The thin steel cup of a strain wave gear is fixed to its output shaft by one central M4 cap screw, with a head of 7 mm. This piece lies between the screw's head and the cup's floor. Heights are measured from the floor's inner face.

- The floor is stiff only within 16 mm diameter. Beyond that it is 0.2 mm thick, has to flex, and must not be touched.
- The floor has a 6 mm hole in its middle.
- Two 2.5 mm dowels on an 11 mm circle stand 1 mm out of the floor. They carry the torque, up to 9 N m, between cup and shaft. This piece must not disturb them.
- The motor's shaft turns 8 mm above the floor. The screw's head, 4 mm high, has to fit below it too.
- Greased, closed space. 3,000 a year.

On its own, the 7 mm screw head would press on a ring only 0.5 mm wide round the cup's 6 mm hole. A thick steel disc spreads that force over the stiff part of the floor.

The disc is 15.5 mm across, so its edge stays inside the 16 mm limit, and a 0.3 mm chamfer takes off the corner on that side. With 2.5 mm of thickness and the 4 mm head, the stack is 6.5 mm high and leaves 1.5 mm to the motor's shaft.

The dowel holes are 2.7 mm, 0.1 mm clear all round, so the disc drops over the dowels without forcing them. The screw's hole is 4.5 mm and has more play, so the dowels place the disc. All three holes go right through, which is simplest to drill. The disc is turned from 11SMnPb30 bar and blackened.

The part in build123d (millimetres):

```python
"""Cup clamp."""

from build123d import *

LEAD_IN = 0.3
DOWEL_CIRCLE = 11
CLAMP_D, CLAMP_T, CLAMP_HOLE, CLAMP_DOWEL_HOLE = 15.5, 2.5, 4.5, 2.7
DOWEL_SPOTS = [(side * DOWEL_CIRCLE / 2, 0) for side in (1, -1)]
ON_AXIS = (Align.CENTER, Align.CENTER, Align.MIN)

with BuildPart() as clamp:
    Cylinder(CLAMP_D / 2, CLAMP_T, align=ON_AXIS)
    chamfer(clamp.edges().sort_by(Axis.Z)[0], LEAD_IN)
    Hole(CLAMP_HOLE / 2)
    with Locations(*DOWEL_SPOTS):
        Hole(CLAMP_DOWEL_HOLE / 2)

result = clamp.part
```
